On top of a robot's forearm lies a tray with a spring-loaded hose. Two supports carry it; this is the front one, 1,000 a year.

The forearm offers a flat pad, about 100 mm along the arm and 68 across. It has four M8 threads, 70 mm apart along and 36 across, and a fifth in the middle. The tray is 6.35 mm thick, and its underside lies 114 mm above the pad. Four M6 screws come down through it, 80 mm apart along the arm and 164 across. Nobody can reach under the tray with a spanner.

A cable block, 48 mm along, 72 across and 44 high, is held on the pad by a long M8 screw in the middle thread. It must sit within the support, with its cables leaving to front and rear.

The hose pulls the tray forward with up to 440 N, 58 mm above its underside.

The block and its cables need a passage along the arm, so the support is a hat turned upside down: floor on the pad, two walls beside the block, and a lip at the top of each wall. It is cut by laser from 3.04 mm S235 and bent four times.

The walls stand 121 mm apart inside, which leaves 24 mm on each side of the block. They run along the arm for 110 mm, so the hose's pull acts in their plane. Even if this support took it all, 440 × 172 mm / (2 × 3.04 × 110² / 6) is only 6 MPa in the walls. Walls set across the arm would bend like leaf springs and block the cables.

The floor is the weak spot, as the walls stand 36 mm outside the heads of its screws. If this support took it all, each wall would lift the floor's rear half and press on its front half with 440 × 172 / (2 × 73) = 518 N, and 518 × 36 / (55 × 3.04² / 6) is 220 MPa, close to the 235 at which S235 yields. But the tray ties this support to the rear one, 400 mm behind. With half the pull, 220 N at the tray's height of 114 mm, the same sum gives 73 MPa. The hose's height above the tray adds 440 × 58 / 400 = 64 N on the whole support, or 7 MPa. So the floor holds as long as both supports are screwed down.

The lips turn outward and hold self-clinching M6 nuts in 8.75 mm holes. The tray is then screwed down from above without a spanner below. The floor has four 9 mm holes for the pad's screws and one in the middle for the block. The lips are bent first, while the blank is still open.

The model, in build123d:

```python
"""Front saddle."""

import math
from collections import namedtuple
from build123d import *

Seat = namedtuple("Seat", "face d height cored mouth", defaults=[0, 0])  # round recess above a face; a fit has a lead-in at its mouth
Spigot = namedtuple("Spigot", "face d height outer")  # round pilot left standing on a face
Undercut = namedtuple("Undercut", "face d height entry")  # groove above a face, cut sideways from the diameter entry
Pad = namedtuple("Pad", "face length width height")  # flat milled down to a face
Gland = namedtuple("Gland", "face length width radius")  # O-ring groove in a face, by its middle line
Notch = namedtuple("Notch", "face depth")  # round groove down a rim, from a face
Holes = namedtuple("Holes", "face points d depth kind", defaults=["drill"])  # drill, tap, tap through, ream or counterbore


def on(way, x=0, y=0, z=0):
    """A face at that place; way is its x direction and its normal."""
    return Plane((x, y, z), *way)


def grid(length, width):
    return sorted({(i * length / 2, j * width / 2) for i in (-1, 1) for j in (-1, 1)})


RIGHT = ((1, 0, 0), (0, 0, 1))
TOP = ((1, 0, 0), (0, 1, 0))
CENTRE = [(0, 0)]
PITCH = {3: 0.5, 4: 0.7, 5: 0.8, 6: 1, 8: 1.25, 10: 1.5, 12: 1.75, 16: 2, 20: 1.5, 24: 3, 25: 1.5, 32: 1.5}  # 20, 25 and 32: fine threads of plugs and glands
CLEAR = {3: 3.4, 4: 4.5, 5: 5.5, 6: 6.6, 8: 9, 10: 11, 12: 13.5, 16: 17.5, 24: 26}
LEAD_IN = 0.8
POCKET_CORNER = 9.525
STOCK = 4
DRAFT = 1.5
CORD_GROOVE = (3.6, 2)
SADDLE_FACES = [on(TOP, 120, 214), on(TOP, 520, 182)]
SADDLE_SCREWS = grid(70, 36)
TRAY_Y = 296
SADDLE_LONG, SADDLE_HALVES, SADDLE_LIP, SADDLE_THICK = 110, (46, 62), 36, 3.04
LIP_SCREWS = [grid(80, 2 * half + 40) for half in SADDLE_HALVES]
CLINCH_HOLE = 8.75
NOTCH_D = 9.525


def spun(profile, at=Plane.XY):
    """A solid of revolution from (radius, height) corners, about the normal of at."""
    with BuildPart() as solid:
        with BuildSketch(Plane.XZ):
            with BuildLine():
                Polyline(*profile, close=True)
            make_face()
        revolve(axis=Axis.Z)
    return at * solid.part


def rod(d, low, high, at=Plane.XY, bore=0):
    return spun([(bore / 2, low), (d / 2, low), (d / 2, high), (bore / 2, high)], at)


def lean(height, angle=DRAFT):
    return abs(height) * math.tan(math.radians(angle))


def shifted(face, x, y):
    return Plane(face.from_local_coords((x, y, 0)), face.x_dir, face.z_dir)


def oblong(length, width, radius):
    """The outline of a rounded rectangle, as a function of how far it is grown."""
    def outline(grow=0):
        with BuildSketch() as shape:
            RectangleRounded(length + 2 * grow, width + 2 * grow, radius + grow)
        return shape.face()
    return outline


def stack(outline, levels, at=Plane.XY):
    """A solid through an outline at (height, grown by) levels."""
    (low, first), (high, last) = levels[0], levels[-1]
    if len(levels) == 2 and first == last:
        return at * Solid.extrude(Pos(0, 0, low) * outline(first), (0, 0, high - low))
    return at * Solid.make_loft([Pos(0, 0, z) * outline(grow).outer_wire() for z, grow in levels], ruled=True)


def drilled_depth(holes):
    """How deep the drill's full diameter goes."""
    return holes.depth + {"tap": 3 * PITCH.get(holes.d, 0), "ream": 2}.get(holes.kind, 0)


def drill_size(holes):
    if holes.kind.startswith("tap"):
        return round(holes.d - PITCH[holes.d] + 0.01, 1)
    return holes.d - (0.2 if holes.d < 13 else 0.5) * (holes.kind == "ream")


def cutters(cut):
    """What one machined feature takes away."""
    if isinstance(cut, Pad):
        return [stack(oblong(cut.length, cut.width, min(POCKET_CORNER, 0.4 * cut.width, 0.4 * cut.length)), [(0, 0), (cut.height, 0)], cut.face)]
    if isinstance(cut, Notch):
        return [rod(NOTCH_D, -cut.depth, STOCK, cut.face)]
    if isinstance(cut, Gland):
        wide, deep = CORD_GROOVE
        if cut.length == 2 * cut.radius:
            return [rod(cut.length + wide, -deep, 0, cut.face, cut.length - wide)]
        outer, inner = (stack(oblong(*cut[1:]), [(-deep, grow), (0, grow)], cut.face) for grow in (wide / 2, -wide / 2))
        return [outer - inner]
    r = cut.d / 2
    if isinstance(cut, Undercut):
        return [rod(max(cut.d, cut.entry), 0, cut.height, cut.face, min(cut.d, cut.entry))]
    if isinstance(cut, Spigot):
        return [spun([(r, 0), (cut.outer / 2, 0), (cut.outer / 2, cut.height), (r - LEAD_IN, cut.height), (r, cut.height - LEAD_IN)], cut.face)]
    if isinstance(cut, Seat):
        wall = [(r, cut.mouth - LEAD_IN), (r + LEAD_IN, cut.mouth), (r + LEAD_IN, cut.mouth + 1), (0, cut.mouth + 1)] if cut.mouth else [(r, cut.height), (0, cut.height)]
        return [spun([(0, 0), (r, 0), *wall], cut.face)]
    core, deep = drill_size(cut) / 2, drilled_depth(cut)
    end = [(core, -cut.depth), (core, -deep), (0, -deep - lean(core, 20))] if deep > cut.depth else [(0, -cut.depth)]
    hole = spun([(0, 0), (r, 0), (r, -cut.depth), *end])
    return [shifted(cut.face, *point) * hole for point in cut.points]


def folded(line, thick, y0, y1, cuts):
    """A strip bent along the (x, z) corners of its middle line, with an inside radius of one thickness."""
    with BuildPart() as sheet:
        with BuildSketch(Plane.XZ.offset(-y1)):
            with BuildLine():
                FilletPolyline(*line, radius=1.5 * thick)
            trace(line_width=thick)
        extrude(amount=y1 - y0)
        for cut in cuts:
            add(cutters(cut), mode=Mode.SUBTRACT)
    return sheet.part


def saddle_fold(k):
    face, half = SADDLE_FACES[k], SADDLE_HALVES[k]
    low, high = SADDLE_THICK / 2, TRAY_Y - face.origin.Y - SADDLE_THICK / 2
    line = [(-half - SADDLE_LIP, high), (-half, high), (-half, low), (half, low), (half, high), (half + SADDLE_LIP, high)]
    cuts = [Holes(on(RIGHT, 0, 0, z + low), [(y, x) for x, y in points], d, SADDLE_THICK) for z, points, d in ((low, SADDLE_SCREWS, CLEAR[8]), (high, LIP_SCREWS[k], CLINCH_HOLE))]
    if k:  # for the cable block's screw
        cuts.append(Holes(cuts[0].face, CENTRE, CLEAR[8], SADDLE_THICK))
    return line, SADDLE_THICK, -SADDLE_LONG / 2, SADDLE_LONG / 2, cuts


result = folded(*saddle_fold(1))
```
